At each corner of the rover, a steering drive hangs from the end of a rocker arm. You design the piece between them; eight a year.

Datum: steering axis, with x toward the arm. The arm is 40 mm square tube whose underside rests on your part. It begins at x = 62 and offers four M6 screws at x = 82 and 122, y = ±9.

The reducer's 84 mm flange seats from below, and its 64 mm body passes up through. Twelve M3 × 25 screws on a 74 mm circle go through the 7 mm flange and your part into the motor housing above. A bearing carrier below needs four M5 threads on a 99 mm circle, at 45°. An M8 proximity switch stands at x = −54. A cover is held by four radial M4 screws at ±60° and ±120°.

The wheel brings 638 N upward on the axis and, at the ground 419 mm below, either 327 N lengthwise or 383 N sideways.

The worst place is where the part leaves the drive and meets the arm, at x = 62. There the wheel's load gives 638 × 0.062 = 40 N m and the driving force 327 × 0.419 = 137 N m, together 177 N m.

The tongue is as wide as the arm, 40 mm. At 12 mm thickness its section modulus is 960 mm³, so the stress is 184 MPa. The sideways force twists it with 160 N m instead, about 100 MPa in shear, which is no worse. In 6061 that leaves a factor of only about 1.5; 7075-T6 gives about 2.6, so I take 7075. The same 12 mm leaves 6 mm of each M3 × 25 screw for the motor housing, and gives the radial M4 threads enough material in the edge.

The shape is a disc of 56 mm radius with a tongue to x = 135, and a small round lobe for the switch. The profile is waterjet-cut, because a laser leaves fine cracks in the edges of 7075, and the tongue's edges are highly stressed. The reducer's 64 mm seat is then bored and the holes drilled on the mill, because they set the steering axis.

The part in FreeCAD (millimetres):

```python
"""Steering plate, drawn upside down: z = 0 is the face under the arm, and z points down, toward the reducer."""

import math
import FreeCAD as App
import Part
from FreeCAD import Vector

PITCH = {3: 0.5, 4: 0.7, 5: 0.8, 6: 1, 8: 1.25, 10: 1.5, 16: 2}  # ISO metric coarse
CLEAR = {3: 3.4, 4: 4.5, 5: 5.5, 6: 6.6, 8: 9, 10: 11}  # ISO 273 medium
PLATE = 12
LEAD_IN = 0.5
GEAR_PCD = 74
GEAR_SCREWS = 12
GEAR_BODY = 64
CARRIER_PCD = 99
ARM = 40
ARM_SCREWS = [(along, side) for along in (82, 122) for side in (-9, 9)]  # from the steering axis
STEER_PLATE_R, STEER_TAIL = 56, 135
STEER_WRAP_ANGLES = (60, -60, 120, -120)
STEER_WRAP_THREAD = 10
STEER_HOME_R = 54


def ring(diameter, count, start=0):
    """Points on a bolt circle."""
    turns = [math.radians(start + 360 * k / count) for k in range(count)]
    return [(diameter / 2 * math.cos(a), diameter / 2 * math.sin(a)) for a in turns]


def on(points, z):
    """Places on a level face."""
    return [(Vector(x, y, z), Vector(0, 0, 1)) for x, y in points]


def radial(radius, angles, z):
    """Places round the z axis that look outward."""
    outward = [Vector(math.cos(math.radians(a)), math.sin(math.radians(a)), 0) for a in angles]
    return [(way * radius + Vector(0, 0, z), way) for way in outward]


def holes(body, places, diameter, depth):
    return body.cut([Part.makeCylinder(diameter / 2, depth, origin, way * -1) for origin, way in places])


def tapped(body, places, size, depth):
    """Blind threads, with the core hole three pitches deeper."""
    body = holes(body, places, size, depth)
    return holes(body, places, size - PITCH[size], depth + 3 * PITCH[size])


def seats(body, points, diameter, thickness):
    """Bores through a plate, with a lead-in at the face z = thickness."""
    body = holes(body, on(points, thickness), diameter, thickness)
    return body.cut([
        Part.makeCone(diameter / 2, diameter / 2 + LEAD_IN, LEAD_IN, Vector(x, y, thickness - LEAD_IN))
        for x, y in points
    ])


STEER_HOME, CARRIER_SCREWS = [(-STEER_HOME_R, 0)], ring(CARRIER_PCD, 4, 45)
STEER_WRAP_THREADS = radial(STEER_PLATE_R, STEER_WRAP_ANGLES, PLATE / 2)

plate = Part.makeCylinder(STEER_PLATE_R, PLATE)
plate = plate.fuse(Part.makeBox(STEER_TAIL, ARM, PLATE, Vector(0, -ARM / 2, 0))).removeSplitter()
# upright edges at the end of the tail and where it meets the disc
corners = [e for e in plate.Edges if abs(e.CenterOfMass.z - PLATE / 2) < 1e-4 and e.CenterOfMass.x > 1]
plate = plate.makeFillet(6, corners)
plate = plate.fuse([Part.makeCylinder(7, PLATE, Vector(x, y, 0)) for x, y in STEER_HOME]).removeSplitter()

plate = seats(plate, [(0, 0)], GEAR_BODY, PLATE)
for points, diameter in ((ring(GEAR_PCD, GEAR_SCREWS), CLEAR[3]), (ARM_SCREWS, CLEAR[6]), (CARRIER_SCREWS, 5), (STEER_HOME, 8)):
    plate = holes(plate, on(points, PLATE), diameter, PLATE)
plate = tapped(plate, STEER_WRAP_THREADS, 4, STEER_WRAP_THREAD)

result = plate
Part.show(result)
```
